- A fixed axle on which two halves of a scrubbing roller turn, at one end of a pool robot.
- Datum: the robot's middle plane; positions run along the axle.
- Roller bearings: plain acetal bores of 8.24 mm. The outer ones are centred at ±173.5 mm; the inner ones, near the middle, carry little.
- Support: plates from 184.8 to 187.8 mm on each side, with slots 8.2 mm high that are open at the end, so that the roller can slide out for service.
- Side covers: their sockets end at ±195 mm, each with a 4.5 mm hole in a 2.5 mm floor. The covers must keep the axle in place, and the axle must hold their tips.
- Load: up to 280 N at each outer bearing, from a belt that wraps about half round the roller with 140 N in both strands.
- Always in chlorinated water with sand; it must not rust or score.
- Yearly need: 40,000.

Bearings and slots ask for 8 mm, and the check is whether a solid bar of that size will do. The belt pulls at 173.5 mm and the plate holds at 186.3 mm, a lever of 12.8 mm. That gives 280 x 12.8 / (π x 8³/32) = 71 MPa, which is low for stainless steel.

I therefore use 316, which stands chlorinated water. The bar's surface is also the bearing surface, and plain drawn 316, at some 250 HV, is far softer than quartz sand, at about 1,000 HV, which beds in the acetal and would score it. So I choose ground 316 bar with 0.02 mm of hard chrome, at about 900 HV, and 8 mm across over the chrome. Sand cuts a surface freely only from about 1.2 times its hardness: on the chrome it has 1,000 / 900 = 1.1 times, on plain 316 it would have 4 times. The 316 underneath also keeps rust out of the chrome's fine cracks. Such bar is bought finished, so only the ends need work. It is faced to 390 mm, to meet both covers' sockets.

- Each end has an M4 thread 11 mm deep in a 14 mm drilling. An M4 x 12 screw through the 2.5 mm cover enters 9.5 mm. It holds the cover's tip and keeps the axle from leaving its open slot.
- A 0.6 mm chamfer leads the ends into the bushes and sockets.

The model, in build123d:

```python
"""Roller axle."""

from math import radians, tan
from build123d import *

DRAFT = 0.7
AXLE_D = 8  # ground 316 bar, measured over its 0.02 mm of hard chrome
AXLE_L = 390
Z = Vector(0, 0, 1)
CUT = Mode.SUBTRACT
BOTH = (1, -1)


def lean(length, draft=DRAFT):
    return length * tan(radians(draft))


def post(at, way, d, length, draft=DRAFT):
    """A boss, or the pin that cores a hole: d across at its root, narrowing along way."""
    plane = Plane(at, z_dir=way)
    return Solid.make_cone(d / 2, d / 2 - lean(length, draft), length, plane) if draft else Solid.make_cylinder(d / 2, length, plane)


AXLE_THREAD = 4
AXLE_TAP = 11
AXLE_CORE = 3.3
AXLE_DRILL = 14
AXLE_CHAMFER = 0.6

with BuildPart() as axle:
    Cylinder(AXLE_D / 2, AXLE_L)
    chamfer(edges().filter_by(GeomType.CIRCLE), AXLE_CHAMFER)
    for s in BOTH:
        end = (0, 0, s * AXLE_L / 2)
        add([post(end, -Z * s, AXLE_THREAD, AXLE_TAP, 0), post(end, -Z * s, AXLE_CORE, AXLE_DRILL, 0)], mode=CUT)

result = axle.part
```
